This plate holds the motor and one end of a powered wheel's fixed axle. Datum: the axle's axis and the plate's wheel-side face.

- Turning hub: 119 mm across, reaches 5 mm past that face; water must drain from round it.
- Axle: ends at 8 mm in a pilot 75.5 x 2, six M6 threads and a 5 mm dowel on a 59 mm circle, also a grease plug.
- Motor: pilot 70 x 3, four M6 on a 90 mm circle, face 20 to 25 mm out.
- Clamp collar: 42 mm across, ends at 18.5 mm. Its M4 screw, 16 mm off the axis and 13.5 mm out, needs a key from the plate's edge.
- Two rails, 110 mm apart, top face 96 mm above the axle; tongues 20 wide, 10 thick, 13 mm into the plate. One M6 screw from above holds each, on the tongue's middle line and 6.5 mm out.
- Rating plates: two 1.6 mm rivets in each side edge, 12.5 and 17.5 mm below the top face, 12.5 mm out.

Worst load is 13 kN upward into the rails. The floor is 83.5 mm below the axle; keep 20 mm clear. 500 a year.

The thickness adds up from both faces. The hub's recess and the axle's seat take 8 mm. The axle's screw heads are sunk 10 mm from outside, so that they lie under the motor's pilot. With 4 mm of steel under the heads, that makes 22 mm.

I mill it from S355 plate. The rails' tongues rest in two pockets of 20 x 13 mm. Even if only half of that area bears, 13,000 / 260 = 50 MPa is little for this steel.

The recess is 122 mm across, 1.5 mm clear of the hub all round. The bottom is cut flat 60 mm below the axle, 23.5 mm off the floor. The recess breaks out there, and a 38 mm gap widens the drain. The 46 mm bore clears the collar.

The motor's bore has a 0.5 mm chamfer that clears the radius at its pilot's root, so the faces seat. A 5 mm hole from the edge, tapped M6 at its mouth for a plug, leads the key to the clamp screw. A 7 mm hole reaches the grease plug. The sloping notch on top saves 0.2 kg.

The model, in CadQuery:

```python
"""Motor plate."""

import math
import cadquery as cq

EDGE = 0.5  # lead-in chamfer
GRIP = 0.02  # goes on the dowel's bore, so that the dowel slides in
PITCH = {2.5: 0.45, 3: 0.5, 4: 0.7, 5: 0.8, 6: 1, 7: 0.75, 10: 1.5, 30: 1.5, 114: 1.5}
TAP_DRILL = {2.5: 2.05, 3: 2.5, 4: 3.3, 5: 4.2, 6: 5, 7: 6.3, 10: 8.5}
CLEAR = {2.5: 2.9, 3: 3.4, 4: 4.5, 5: 5.5, 6: 6.6}
SINK = {3: 6, 4: 7.5, 6: 10.5}  # counterbores
RUN_OUT = 2.5  # pitches of drilled hole under a blind thread
LIP_CONE = {12: (10.2, 3), 30: (26, 5), 80: (75.5, 5)}  # DIN 3760 lead-in on a shaft for a seal's lip: small end, length


def polar(radius, angles):
    return [(radius * math.cos(math.radians(a)), radius * math.sin(math.radians(a))) for a in angles]


def spaced(count, first=0):
    return [first + 360 * k / count for k in range(count)]


FRAME_W, PLATE_T, PLATE_L = 122, 22, 130
TOP, CHIN, CHIN_R = 96, 60, 25  # mounting face above the axle, flat below it
OUTER_X = FRAME_W / 2
INNER_X = OUTER_X - PLATE_T
NOTCH_W, NOTCH_BEVEL = 50, 1
MOTOR_RAMP, MOTOR_RAMP_DROP = 45, 33.5  # slope and outer end
RAIL_L = 104
RAIL_W = 20
TONGUE_H = 10
TONGUE_R = 3.5
RAIL_Y = (PLATE_L - RAIL_W) / 2
RAIL_SCREW_X = 45.5
RAIL_THREAD = 14
TAG_HOLE, TAG_DEPTH, TAG_X, TAG_DROPS = 1.6, 3, 51.5, (12.5, 17.5)  # rivet holes for the rating plates
MAIN_BEARING = (80, 110, 16)
MAIN_SEAL = (80, 100, 7)
MOTOR_MAIN_X = 20
NOSE_D, NOSE_GAP, NOSE_END_GAP, COVER_L, CHIN_GAP = 119, 1.5, 1, 8, 38
RECESS_D = NOSE_D + 2 * NOSE_GAP
MOTOR_COVER_X = MOTOR_MAIN_X + MAIN_BEARING[2]
MOTOR_NOSE_X = MOTOR_COVER_X + COVER_L
MOTOR_FLOOR_X = MOTOR_NOSE_X + NOSE_END_GAP
AXLE_TIP_D, AXLE_PILOT_L = LIP_CONE[MAIN_SEAL[0]][0], 2
ADAPTER_SCREW_R = 29.5
ADAPTER_SCREWS = polar(ADAPTER_SCREW_R, spaced(6, 15))
(FILLER_AT, ADAPTER_DOWEL), FILLER_HOLE = polar(ADAPTER_SCREW_R, spaced(2, 165)), 7
AXLE_DOWEL = 5
DOWEL_EASY = AXLE_DOWEL + GRIP
RECESS_L, BORE_D, SCREW_SINK = MOTOR_FLOOR_X - INNER_X, 46, 10
SUN_1 = 18
PILOT_D = 70
PILOT_L = 3
MOTOR_SCREWS = polar(45, spaced(4, 45))
HUB_END_X, COLLAR_W = 57.5, 10
COLLAR_X = HUB_END_X - COLLAR_W
CLAMP_OFFSET = 16
CLAMP_X = COLLAR_X + COLLAR_W / 2
ROTOR_TURN = 5 * 360 / SUN_1
CLAMP_TURN, ACCESS_MOUTH, ACCESS_L, PLUG_L, PLUG_SINK = ROTOR_TURN - 180, 64, 51, 6, 2

INNER_FACE = cq.Workplane("YX")
OUTER_FACE = cq.Workplane("XY", origin=(0, 0, PLATE_T))


def tap(plane, points, d, depth):
    """A blind thread, drawn plain, with the drilled hole under it."""
    return (
        plane.pushPoints(points).hole(d, depth)
        .pushPoints(points).hole(TAP_DRILL[d], depth + RUN_OUT * PITCH[d])
    )


def plate_blank():
    return (
        cq.Workplane("XY")
        .circle(PLATE_L / 2)
        .extrude(PLATE_T)
        .union(cq.Workplane("XY").box(PLATE_L, TOP, PLATE_T, centered=(True, False, False)))
        .cut(
            cq.Workplane("XY", origin=(0, -CHIN - PLATE_L, 0))
            .box(PLATE_L, PLATE_L, PLATE_T, centered=(True, False, False))
        )
        .edges("|Z")
        .edges("<Y")
        .fillet(CHIN_R)
    )


def ramp_plane(slope, drop):
    """The floor of a plate's notch, from its outer edge."""
    return cq.Plane(
        (0, TOP - drop, PLATE_T), (1, 0, 0), (0, math.cos(math.radians(slope)), math.sin(math.radians(slope)))
    )


def side_plate():
    """The plate but for its motor seat, access holes and bevels. z = 0 is the face toward the wheel."""
    plate = (
        plate_blank()
        .copyWorkplane(INNER_FACE)
        .pushPoints([(0, 0)]).hole(RECESS_D, RECESS_L)
        .pushPoints([(0, 0)]).hole(AXLE_TIP_D, RECESS_L + AXLE_PILOT_L)
        .pushPoints([(0, 0)]).hole(BORE_D)
    )
    plate = plate.cut(
        cq.Workplane("XY", origin=(0, -CHIN, 0))
        .box(CHIN_GAP, CHIN_GAP / 2, RECESS_L, centered=(True, True, False))
    )
    plate = (
        plate.copyWorkplane(OUTER_FACE)
        .pushPoints(ADAPTER_SCREWS).cboreHole(CLEAR[6], SINK[6], SCREW_SINK)
        .pushPoints([ADAPTER_DOWEL]).hole(DOWEL_EASY)
    )
    plate = plate.cut(
        cq.Workplane(ramp_plane(MOTOR_RAMP, MOTOR_RAMP_DROP))
        .rect(NOTCH_W, 4 * PLATE_T)
        .extrude(2 * PLATE_T)
    )
    pockets = (  # pockets for the rails' tongues
        cq.Workplane("XZ", origin=(0, TOP, 0))
        .pushPoints([(-PLATE_L / 2, 0), (PLATE_L / 2, 0)])
        .rect(2 * RAIL_W, RAIL_L - 2 * INNER_X)
        .extrude(TONGUE_H)
        .edges("|Y")
        .fillet(TONGUE_R)
    )
    plate = plate.cut(pockets)
    plate = tap(
        plate.copyWorkplane(cq.Workplane("ZX", origin=(0, TOP - TONGUE_H, 0))),
        [(RAIL_SCREW_X - INNER_X, s * RAIL_Y) for s in (-1, 1)],
        6,
        RAIL_THREAD,
    )
    for s in (-1, 1):
        side = cq.Plane((s * PLATE_L / 2, TOP, TAG_X - INNER_X), (0, 1, 0), (s, 0, 0))
        plate = (
            plate.copyWorkplane(cq.Workplane(side))
            .pushPoints([(-h, 0) for h in TAG_DROPS])
            .hole(TAG_HOLE, TAG_DEPTH)
        )
    return plate


ACCESS_PLANE = cq.Plane(
    cq.Location((0, 0, 0), (0, 0, 1), CLAMP_TURN)
    * cq.Plane.named("XZ", (CLAMP_OFFSET, -ACCESS_MOUTH, CLAMP_X - INNER_X)).location
)

plate = (
    side_plate()
    .faces(">Y")
    .edges()
    .filter(lambda e: e.Center().z < EDGE or abs(e.Center().x) < NOTCH_W / 2 + EDGE)
    .chamfer(NOTCH_BEVEL)
)
plate = (
    plate.copyWorkplane(OUTER_FACE)
    .pushPoints([(0, 0)]).hole(PILOT_D, PILOT_L + EDGE)
    # clears the radius at the root of the motor's pilot
    .cut(cq.Workplane(obj=cq.Solid.makeCone(PILOT_D / 2, PILOT_D / 2 + EDGE, EDGE, cq.Vector(0, 0, PLATE_T - EDGE))))
)
plate = (
    plate.copyWorkplane(OUTER_FACE)
    .pushPoints(MOTOR_SCREWS).hole(6)
    .pushPoints([FILLER_AT]).hole(FILLER_HOLE)  # over the grease plug, under the motor
)
plate = (  # the key's way to the clamp screw
    plate.copyWorkplane(cq.Workplane(ACCESS_PLANE))
    .pushPoints([(0, 0)]).hole(6, PLUG_SINK + PLUG_L + 2)
    .pushPoints([(0, 0)]).hole(TAP_DRILL[6], ACCESS_L)
)

result = plate
```
